An 11 kg battery stands in a robot's belly under a flat metal bridge. It must not rattle or lift when the robot drops off a kerb; allow for an upward force equal to its own weight, 108 N. Design what goes between the two.

Measure from the middle of the battery's top, which is 130 mm wide and 330 mm long. The bridge lies 7 mm above it. Hand recesses, 90 mm wide, begin 104 mm from the middle toward each end and must stay free. Screw heads hang 3.3 mm below the bridge at 46 mm to each side, 160 mm toward one end and 132 mm toward the other.

The battery is raised into place from below and comes out the same way, and your part should stay behind. The space is dry. 150 a year.

A soft block that is always squeezed takes up the height tolerance of battery and bridge and stops the rattle. I use foam 10 mm thick; in the 7 mm gap it is compressed by 30 %.

It measures 70 by 200 mm. At 100 mm from the middle it ends 4 mm before the hand recesses, and it stays well clear of the screw heads. On that area the 108 N comes to 108 / (70 x 200) = 0.0077 MPa. The foam grade must press back at least that hard at 30 % squeeze, which I would confirm on a sample.

The pad is bonded to the bridge, so it stays up when the battery is lowered. A plain rectangle cut from strip with a steel-rule die is enough; no feature would add anything.

The part in build123d (millimetres):

```python
"""Battery pad."""

from build123d import *

PAD_T = 10
ON = (Align.CENTER, Align.CENTER, Align.MIN)

with BuildPart() as pad:
    Box(70, 200, PAD_T, align=ON)

result = pad.part
```
